Between a toy's gear motor and each of its swinging limbs sits this piece. It turns with the shaft and carries the limb out past the body.

Datum: the shaft's end face. The plastic shaft is 5.4 mm across with two flats, 3.7 mm over them and 8 mm long. Its end hole, 1.9 mm wide and 6 mm deep, takes a 2.3 x 7 mm screw with a 3.5 mm head, 1 mm high. The body's wall is 7.1 mm inboard of the datum. The limb is a 2 mm sheet with two 2.2 mm holes, 3.6 mm either side of the axis, in line with the flats, for 2 x 7 mm screws. Its inner face must lie 8 to 13 mm outboard, to clear bolt ends and keep the toy narrow.

One limb may be held against 0.19 N m. Children fit and remove the piece by hand; it mustn't wobble. We need 40,000 a year.

Flats, screw bosses and a snug socket in one small piece, 40,000 times a year, call for injection moulding. ABS is tough enough to take self-cutting screws. Everything opens along the axis, with 0.7° draft on all but the small ribs in the socket, so the mould needs no slides.

The crank is 14 mm long. Its socket takes 4.1 mm of the shaft, which puts the limb 9.9 mm outboard. The socket's flats carry the torque at about 10 MPa on average, inside walls of about 1.1 mm. Six crush ribs, 0.2 mm tighter than the shaft, take out the wobble.

An oblong flange carries two 5 mm lobes for the limb, each with a pilot 5.5 mm deep for the 5 mm of screw that passes the sheet. Between them a 3.6 mm well lets the shaft screw's head down on to a 1.5 mm floor, so the screw draws the socket against the shaft's end. The limb then covers the well. About 0.9 mm of wall remains between well and pilots, and 0.6 mm at the pilots' chamfered mouths.

The model, in CadQuery:

```python
"""Crank. From the socket's mouth at z = 0 to the arm. The mould parts at the flange's outer face."""

from math import radians, sqrt, tan
import cadquery as cq

HUB_SCREW_CLEAR = 2.4
LEAD_IN = 0.3
SHAFT_D = 5.4
SHAFT_FLATS = 3.7
CRANK_LENGTH, SLEEVE_LENGTH, FLANGE_T = 14, 8, 2.5
SLEEVE_D, SLEEVE_FLATS = 7.6, 6
LOBE_D, LOBE_Y = 5, 3.6                             # spread to leave a wall beside the hub screw's well
SLEEVE_BLEND, FLANGE_R, SMALL_R = 1, 0.7, 0.25
SOCKET_DEPTH = 4.1                                  # its floor has the TT shaft's size, 5.4 with flats of 3.7
RIB_R, RIB_Y, RIB_LEAD, GRIP = 0.3, 1.1, 1, 0.2     # six crush ribs, so much tighter than the shaft
WELL_D, WELL_FLOOR = 3.6, 1.5                       # the hub screw's well, which the arm covers
LOBE_PILOT, LOBE_PILOT_DEPTH = 1.5, 5.5             # at the bottom; 1.6 at the mouth
DRAFT = 0.7
WELL_Z = SOCKET_DEPTH + WELL_FLOOR


def within(x, y, z):
    """Selects the edges at height z that lie within x and y of the axis."""
    return cq.selectors.BoxSelector((-x, -y, z - 0.1), (x, y, z + 0.1), boundingbox=True)


def flatted(plane, d, flats):
    """A circle with two flats, which face along x."""
    x, y = flats / 2, sqrt(d**2 - flats**2) / 2
    return (
        cq.Workplane(plane)
        .moveTo(x, -y)
        .lineTo(x, y)
        .threePointArc((0, d / 2), (-x, y))
        .lineTo(-x, -y)
        .threePointArc((0, -d / 2), (x, -y))
        .close()
    )


def crush_rib():
    """Stands on the socket's floor, and tapers toward the mouth to let the shaft in."""
    return (
        cq.Workplane("XZ")
        .polyline([
            (0, LEAD_IN),
            (RIB_R - GRIP, LEAD_IN),
            (RIB_R, LEAD_IN + RIB_LEAD),
            (RIB_R, SOCKET_DEPTH),
            (0, SOCKET_DEPTH),
        ])
        .close()
        .revolve(360, (0, 0, 0), (0, 1, 0))
    )


slope = tan(radians(DRAFT))
flange_top, flange_end = SLEEVE_LENGTH + FLANGE_T, LOBE_Y + SLEEVE_FLATS / 2 + SLEEVE_LENGTH * slope
mouth, root, rim = (SLEEVE_D / 2, 0), (SLEEVE_D / 2 + SLEEVE_LENGTH * slope, SLEEVE_LENGTH), (flange_end, SLEEVE_LENGTH)
rib = crush_rib().val()
lobes = [(0, -LOBE_Y), (0, LOBE_Y)]

# sleeve and flange, with two flats that run along both
profile = (
    cq.Sketch()
    .polygon([(0, 0), mouth, root, rim, (flange_end + 2 * FLANGE_T * slope, flange_top), (0, flange_top), (0, 0)])
    .vertices(cq.selectors.NearestToPointSelector(root))
    .fillet(SLEEVE_BLEND)
    .reset()
    .vertices(cq.selectors.NearestToPointSelector(rim))
    .fillet(FLANGE_R)
    .reset()
    .vertices(cq.selectors.NearestToPointSelector(mouth))
    .fillet(SMALL_R)
    .reset()
)
flats = (
    cq.Workplane("XY")
    .slot2D(2 * LOBE_Y + SLEEVE_FLATS, SLEEVE_FLATS, 90)
    .extrude(flange_top, taper=-DRAFT)
)
crank = cq.Workplane("XZ").placeSketch(profile).revolve(360, (0, 0, 0), (0, 1, 0)).intersect(flats)

# the two lobes that carry the arm
arm_lobes = (
    cq.Workplane("XY", origin=(0, 0, flange_top))
    .pushPoints(lobes)
    .circle(LOBE_D / 2)
    .extrude(CRANK_LENGTH - flange_top, taper=DRAFT)
)
crank = (
    crank.union(arm_lobes)
    .edges(within(SLEEVE_FLATS / 2, LOBE_Y + SLEEVE_FLATS / 2, flange_top))
    .fillet(SMALL_R)
)
pilots = (
    cq.Workplane("XY", origin=(0, 0, CRANK_LENGTH - LOBE_PILOT_DEPTH))
    .pushPoints(lobes)
    .circle(LOBE_PILOT / 2)
    .extrude(LOBE_PILOT_DEPTH, taper=-DRAFT)
)
crank = (
    crank.cut(pilots)
    .edges(within(LOBE_PILOT, LOBE_Y + LOBE_PILOT, CRANK_LENGTH))
    .chamfer(LEAD_IN)
)

# the socket stops on the shaft's end: its flats carry the torque, and its ribs take up the play
socket = flatted(
    cq.Plane((0, 0, SOCKET_DEPTH), (1, 0, 0), (0, 0, -1)), SHAFT_D, SHAFT_FLATS
).extrude(SOCKET_DEPTH, taper=-DRAFT)
crank = crank.cut(socket).edges(within(SHAFT_D / 2, SLEEVE_D / 2, 0)).chamfer(LEAD_IN)
flat_ribs = (
    cq.Workplane("XY")
    .rarray(SHAFT_FLATS - GRIP + 2 * RIB_R, 2 * RIB_Y, 2, 2)
    .eachpoint(lambda loc: rib.moved(loc))
)
round_ribs = (
    cq.Workplane("XY")
    .rarray(1, SHAFT_D - GRIP + 2 * RIB_R, 1, 2)
    .eachpoint(lambda loc: rib.moved(loc))
)
crank = crank.union(flat_ribs).union(round_ribs)

# the hub screw goes down between the lobes, and draws the socket's floor against the shaft's end
for d, start, end in ((WELL_D, WELL_Z, CRANK_LENGTH), (HUB_SCREW_CLEAR, SOCKET_DEPTH, WELL_Z)):
    crank = crank.cut(
        cq.Workplane("XY", origin=(0, 0, start)).circle(d / 2).extrude(end - start, taper=-DRAFT)
    )

result = crank
```
